Two of a toy quadcopter's four rotors turn anticlockwise, seen from above, and need this propeller. Heights are in mm above the motor's front face.
- Shaft: 1.0 across, standing 5.0 out of the motor. No key or thread.
- The motor's bearing stands up to 0.6 round the shaft, out to radius 1.5.
- Lift: 25 g in a hover at about 18,000 rpm and 1.5 mN m; 36 g at full throttle.
- The motor is rated for 31,000 rpm, and stalls at 5 mN m.
- Round the shaft, lips reach in to radius 3.5 and up to 0.9. The motor's housing has a mouth of radius 5.0 and rises to 1.2, out to radius 8. Cooling air must enter that mouth.
- A guard rail stands at radius 35.6, from 4.7 to 7.8 high.
- It will hit furniture and fingers, so it should bend before it breaks.
- 200,000 a year.

PP bends where a stiffer plastic would snap, and injection moulding repeats the twisted blades exactly. The propeller is 65 mm across, which leaves 3.1 mm to the guard rail.

The blades are widest, about 10 mm, at a third of the radius. Their angle falls from 23° there to about 10° near the tip, because the tip moves faster. They are about 1 mm thick with 0.6 mm edges, which fill in the tool and are blunt to the touch.

Each blade weighs about 0.18 g, centred 17 mm out. At 31,000 rpm it pulls with 0.00018 x 0.017 x 3,246² = 32 N. On about 4.9 mm² just outside the hub that is 6.5 MPa, low for PP.

The hub is 5.8 mm across, so air enters the mouth round it. Its bore is 0.95 ±0.03 mm and 4 mm deep, for 0.02 to 0.08 mm of interference. The shaft's end meets the bottom of the bore and sets the hub 1 mm above the motor's front face, which leaves 0.4 mm over its bearing.

CAD program (CadQuery, mm):

```python
"""Propeller CCW. The motor's front face is at z = 39.2, and the shaft's axis is z."""

import math
import cadquery as cq

MOTOR_TOP = 39.2
SHAFT_D = 1.0
SHAFT_OUT = 5.0
HUB_GRIP = 0.05
HUB_D, HUB_Z, HUB_TOP, HUB_ROUND = 5.8, 40.2, 47.6, 1.3
BLADE = [  # radius, leading edge (y, z), trailing edge (y, z), thickness; the first blends the root into the hub
    (1.5, (1.7, 45.9), (-2.0, 43.7), 2.4), (4.5, (1.8, 45.9), (-2.8, 43.1), 1.3), (8, (2.3, 45.8), (-5.7, 42.0), 1.1),
    (11.5, (2.5, 45.7), (-7.0, 41.7), 1.0), (16, (2.7, 45.7), (-6.5, 42.4), 1.0), (21, (2.9, 45.8), (-5.4, 43.3), 0.95),
    (26, (2.9, 45.9), (-4.3, 44.2), 0.9), (29.5, (2.7, 45.9), (-3.2, 44.8), 0.9), (31.5, (2.0, 45.9), (-2.1, 45.2), 0.85),
    (32.5, (0.8, 45.8), (-0.8, 45.5), 0.7)]
BLADE_LAND, CAMBER = 0.6, 0.04  # edges blunt enough to fill; rise of the middle line over the chord


def turned(profile):
    """A profile (r, z) revolved about z."""
    return cq.Workplane("XZ").polyline(profile).close().revolve(360, (0, 0, 0), (0, 1, 0))


def blade_line(lead, trail, hand):
    """Leading edge, crest and trailing edge (y, z) of a blade section's middle line. hand: 1 anticlockwise, -1 clockwise."""
    crest = ((lead[0] + trail[0]) / 2, (lead[1] + trail[1]) / 2 + CAMBER * math.dist(lead, trail))
    return [(hand * y, z) for y, z in (lead, crest, trail)]


hand = 1

sections = []
for r, lead, trail, thick in BLADE:
    line = blade_line(lead, trail, hand)
    upper, lower = ([(y, z + s * t / 2) for (y, z), t in zip(line, (BLADE_LAND, thick, BLADE_LAND))] for s in (1, -1))
    section = (
        cq.Workplane("YZ", origin=(r, 0, 0))
        .moveTo(*upper[0])
        .threePointArc(upper[1], upper[2])
        .lineTo(*lower[2])
        .threePointArc(lower[1], lower[0])
        .close()
    )
    sections.append(section.val())
blade = cq.Workplane(obj=cq.Solid.makeLoft(sections))

r, bore, shaft_end = HUB_D / 2, (SHAFT_D - HUB_GRIP) / 2, MOTOR_TOP + SHAFT_OUT
result = (
    turned([(0, HUB_Z), (r - 0.1, HUB_Z), (r, HUB_Z + 3.4), (r, HUB_TOP), (0, HUB_TOP)])
    .edges(">Z")
    .fillet(HUB_ROUND)
    .union(blade)
    .union(blade.rotate((0, 0, 0), (0, 0, 1), 180))
    .cut(turned([(0, HUB_Z), (bore + 0.3, HUB_Z), (bore, HUB_Z + 0.3), (bore, shaft_end), (0, shaft_end)]))
)
```
